Service staff need the machine's lubrication points and intervals in front of them, on a sign that lasts as long as the machine. It goes on the flat left side cover, a painted steel face 890 mm long and 495 mm high. Measured from that face's front lower corner, a data plate already takes the area from 692 to 864 mm along and 166 to 442 mm up, and cover screws sit in a row 25 mm up. Oil mist settles there and is wiped off with solvent. The cover behind should stay unpierced. 60 are needed each year.

A paper or film label would suffer from oil and solvent, so this is a painted aluminium plate. It is 330 mm wide and 155 mm high, which fits between the cover's front edge and the data plate and leaves room for a diagram beside a table.

At 1 mm thick it lies flat on the cover and is light enough to be held by adhesive alone. That is why it has no holes, and the cover needs none either. The outline is laser cut, which needs no tool for 60 pieces. The corners have 3 mm radii so that a wiping cloth doesn't catch on them.

The model, in OpenSCAD:

```openscad
// Lubrication plate.

$fn = 96;

width = 330;
height = 155;
thickness = 1;
corner_radius = 3;

linear_extrude(thickness)
    offset(r = corner_radius)
        square([width - 2 * corner_radius, height - 2 * corner_radius], center = true);
```
